An 830 kg mask aligner stands on a base frame. This is the lower lengthwise member, one on each side. Positions count from the middle of its axis, positive to the rear.

- Ends: front at -725 mm, where a rounded corner cover begins; rear at +725 mm, left open for a push-in plug.
- Top, 25 mm above the axis: steel posts, 50 mm crosswise, at -700, 0 and +700 mm.
- Inner side, 25 mm from the axis: 50 mm square cross members butt at -375, 0, +355 and +700 mm.
- Underside, 25 mm below the axis: plates for levelling feet at -705, +80 and +700 mm. The feet stand 45 mm inboard of the axis.
- Worst load: the middle foot is off the floor and half the machine, 4,070 N, comes down the middle post.
- Floor and panels are carried by other members.
- Indoors, 22 °C. 24 a year.

The posts, cross members and foot plates need flat faces 25 mm from the axis on three sides, and the rear end must take a plug. A 50 mm square tube gives all of that as bought. S235 welds readily to the rest of the frame, and 24 pieces a year need only a saw.

The wall is 5 mm. With the middle foot hanging, the rail spans 1,405 mm between the outer feet, so the moment is 4,070 × 705 × 700 / 1,405 = 1.43 million N·mm. The tube's section modulus is about 11,300 mm³ with its rounded corners, which gives 127 N/mm², about half the yield of 235 N/mm². The closed section also resists the twist from feet that stand inboard of it.

Both ends are cut square, 1,450 mm apart. There are no holes, since floor and panels are carried elsewhere.

CAD program (CadQuery, mm):

```python
"""Side rail."""

import cadquery as cq

BASE_D = 1500
TUBE = 50
TUBE_WALL = 5
TUBE_R = 7.5
SIDE_RAIL_L = BASE_D - TUBE


def box_tube(length, width=TUBE):
    outer = cq.Workplane("XZ").box(width, TUBE, length).edges("|Y").fillet(TUBE_R)
    inner = (
        cq.Workplane("XZ")
        .box(width - 2 * TUBE_WALL, TUBE - 2 * TUBE_WALL, length)
        .edges("|Y")
        .fillet(TUBE_R - TUBE_WALL)
    )
    return outer.cut(inner)


result = box_tube(SIDE_RAIL_L)
```
